Design the right-hand outer panel of an indoor delivery robot; 3,000 are needed a year. Measure from the floor at the robot's centre, x right, y rearward, z up. The outer face follows a plan 456 × 546 mm with 110 mm corners, sides bowed at R4000 and ends at R1100. It is upright to z 795, then leans in by (z − 795)²/1560.

The panel covers y −175 to 203 and z 235 to 954, but leaves a sensor slot open below z 267 ahead of y −110. A soft lip is taped flush over its front edge back to y −163, 1.5 mm deep. Aluminium posts at x 203.5 carry it, and the walls of the bays inboard of them reach out to x 197. The front ones have 3 mm pins standing 4 mm out of their rear faces at y −112.5, z 310, 480, 663 and 833. The rear ones have M4 threads in their rear faces at y 137.5, z 330, 500, 683 and 853, for screws with captive washers 12 mm across. Floor plates reach to 8 mm inside the outer face at z 270, 580 and 623, to 6 mm at z 237 and to 5.3 mm at z 933. Temperature varies by 15 K.

The panel must hang on eight fixings yet be free to grow against aluminium. A double-curved skin at this volume suits moulded ABS, 3 mm thick and drawn sideways.

Upright ribs about 1.5 mm thick reach in from the skin to the rear faces of the posts. Each is 270 mm high, so they end clear of the floor plates. The front ribs hook over the pins, and a slide in the mould forms their eyes. Only the eye at z 663 is round, at 3.4 mm. The farthest pin is 353 mm away, where 0.1% of shrinkage scatter and 15 K make about 0.7 mm. The other three eyes are therefore upright slots with 1.5 mm each way, and all four have a lead-in. It is only 0.5 mm deep, so that about 1 mm of the thin rib still bears on the pin. The rear ribs have 7 mm high slots for the screws, open at the inner edge, where a closed hole would leave only 1 mm of rib.

The ribs thicken with their draft to 1.8 mm at the skin. That is 60% of its 3 mm, which is about the limit against sink marks on the outer face. Ribs of 2 mm would reach 2.3 mm there, or 76%.

A rebate 12 mm long and 1.5 mm deep takes the lip flush. The cut for the sensor slot has a 10 mm corner radius.

The part in build123d (millimetres):

```python
"""Right side shell."""

import functools
import math
from build123d import *

FAR = 1200  # beyond any piece


def pair(x, y):
    return [(x, y), (-x, y)]


def four(x, y, about=(0, 0)):
    return [(about[0] + u, about[1] + v) for u, v in pair(x, -y) + pair(x, y)]


PLATE = 3.04
WALL, DRAFT = 3, 1  # mouldings
SLOPE = math.tan(math.radians(DRAFT))
CLEAR = {3: 3.4, 4: 4.5, 5: 5.5, 6: 6.6, 8: 9}  # ISO 273, medium
HALF_W, HALF_D = 228, 273
CORNER_R, END_R, SIDE_R = 110, 1100, 4000
LEAN_FROM, LEAN_R = 795, 780
HULL_Z = (190, 995)
SLOT_H, SLOT_TO = 30, -110  # lidar slot
DOOR_Z = {"lower": (267, 591), "upper": (616, 953)}
SHELL_Z, SHELL_EDGE = (235, 954), 203
SHELL_PLAY = 1.5  # each shell hangs on one round hole; its other fixings are slots, so much longer each way
GUARD_ROOT = -175
GUARD_LAP = 12
FLOOR_Z = 36
FLOOR_TOP = FLOOR_Z + PLATE
PILLAR_L = 195
BASE_TOP = FLOOR_TOP + PILLAR_L
POSTS = four(203.5, 125)
POST = (10, 25, 660)
HANGER_L = 40  # gap between the floor plates at z 580 and 623
ROOM = (POST[2] - HANGER_L - 2 * PLATE) / 2  # from a bay's deck to the plate over it
FLOORS = {"lower": BASE_TOP + SLOT_H + 2 * PLATE}
FLOORS["upper"] = FLOORS["lower"] + POST[2] - ROOM
JAMB_T = 1.5  # beside the posts; draft makes it 1.8 at the skin, 60% of the wall, against sink marks
JAMB_FROM = 199
JAMB_H = 270
JAMB_SCREWS = (60, 230)
JAMB_PINS = (40, 210)
JAMB_LEAD = 0.5  # leaves about 1 mm of each eye to bear on its pin
POST_FACE = POSTS[-1][1] + POST[1] / 2
POST_BACK = POST[1] - POST_FACE  # of the front posts


def zone(x=(-FAR, FAR), y=(-FAR, FAR), z=(-FAR, FAR)):
    """A box between limits, to trim with."""
    return Solid.make_box(x[1] - x[0], y[1] - y[0], z[1] - z[0], Plane((x[0], y[0], z[0])))


def rounded(half_w, front, rear, corner_r, inset=0):
    """Eight tangent arcs: two ends, two sides and four corners."""
    side, radius, quarters = Vector(half_w - SIDE_R, 0), corner_r - inset, []
    for way, depth in ((-1, front), (1, rear)):
        end = Vector(0, depth - END_R)
        a, b, span = SIDE_R - corner_r, END_R - corner_r, (end - side).length
        turn = math.degrees(math.acos((a * a + span * span - b * b) / (2 * a * span)))
        centre = side + (end - side).normalized().rotate(Axis.Z, turn) * a
        u, v = (centre - side).normalized(), (centre - end).normalized()
        points = [centre + w.normalized() * radius for w in (u, u + v, v)] + [Vector(0, depth - inset)]
        quarters.append([Vector(p.X, way * p.Y) for p in points])
    right = [*quarters[0][::-1], Vector(half_w - inset, 0), *quarters[1]]
    ring = right[1:] + [Vector(-p.X, p.Y) for p in right[-2::-1]] + right[1:2]
    return Wire([Edge.make_three_point_arc(*ring[k:k + 3]) for k in range(0, 16, 2)])


def outline(inset=0, z=0, setback=0):
    return rounded(HALF_W, HALF_D - setback, HALF_D, CORNER_R, inset).moved(Pos(0, 0, z))


def upright(inset, z0, z1):
    return Solid.extrude(Face(outline(inset, z0)), (0, 0, z1 - z0))


def lean(z):
    return max(z - LEAN_FROM, 0) ** 2 / (2 * LEAN_R)


@functools.cache
def hull(inset):
    """The cabinet's body, so far under its outer face."""
    levels = [LEAN_FROM + (HULL_Z[1] - LEAN_FROM) * k / 4 for k in range(5)]
    top = Solid.make_loft([outline(inset + lean(z), z) for z in levels])
    return upright(inset, HULL_Z[0], LEAN_FROM).fuse(top)


@functools.cache
def skin():
    return hull(0).cut(hull(WALL))


JAMB_EYES = [(POSTS[0][0], floor + level) for floor in FLOORS.values() for level in JAMB_PINS]
JAMB_DATUM = JAMB_EYES[2]


def jamb_eyes():
    """One round eye and three upright slots, each with a lead-in toward its pin"""
    with BuildPart() as eyes:
        with BuildSketch(Plane.XZ.offset(-POST_BACK - JAMB_LEAD)) as shape:
            with Locations(JAMB_DATUM):
                Circle(CLEAR[3] / 2)
            with Locations(*[eye for eye in JAMB_EYES if eye != JAMB_DATUM]):
                SlotCenterToCenter(2 * SHELL_PLAY, CLEAR[3], rotation=90)
        extrude(amount=-JAMB_T)
        extrude(shape.sketch, amount=JAMB_LEAD + 0.3, taper=-45)
    return eyes.part


@functools.cache
def make_right_side_shell():
    edge, taper = POSTS[0][0] + POST[0] / 2, 0.55
    with BuildPart() as shell:
        for floor in FLOORS.values():  # jamb ribs: the front ones hook on pins, the rear ones are screwed through open slots
            with BuildSketch(Plane.YZ.offset(JAMB_FROM)), Locations(*[(y + JAMB_T / 2, floor + ROOM / 2) for y in (POST_BACK, POST_FACE)]):
                Rectangle(JAMB_T - 2 * (edge - JAMB_FROM) * SLOPE * taper, JAMB_H)
            extrude(amount=HALF_W - JAMB_FROM, taper=-taper * DRAFT)
            with BuildSketch(Plane.XZ), Locations(*[(POSTS[0][0] - 5, floor + level) for level in JAMB_SCREWS]):
                SlotCenterToCenter(10, 4 + 2 * SHELL_PLAY)
            extrude(amount=-POST_FACE - 5, mode=Mode.SUBTRACT)
        add(jamb_eyes(), mode=Mode.SUBTRACT)
        add(hull(WALL / 2), mode=Mode.INTERSECT)
        add(skin().intersect(zone((0, FAR), (GUARD_ROOT, SHELL_EDGE), SHELL_Z)))
        add(zone((0, FAR), (-SHELL_EDGE, GUARD_ROOT + GUARD_LAP)).cut(hull(WALL / 2)), mode=Mode.SUBTRACT)  # rebate for the finger guard
        with BuildSketch(Plane.YZ), Locations((SLOT_TO, DOOR_Z["lower"][0])):  # the end of the lidar slot
            RectangleRounded(200, 80, 10, align=(Align.MAX, Align.MAX))
        extrude(amount=FAR, mode=Mode.SUBTRACT)
    return shell.part


result = make_right_side_shell()
```
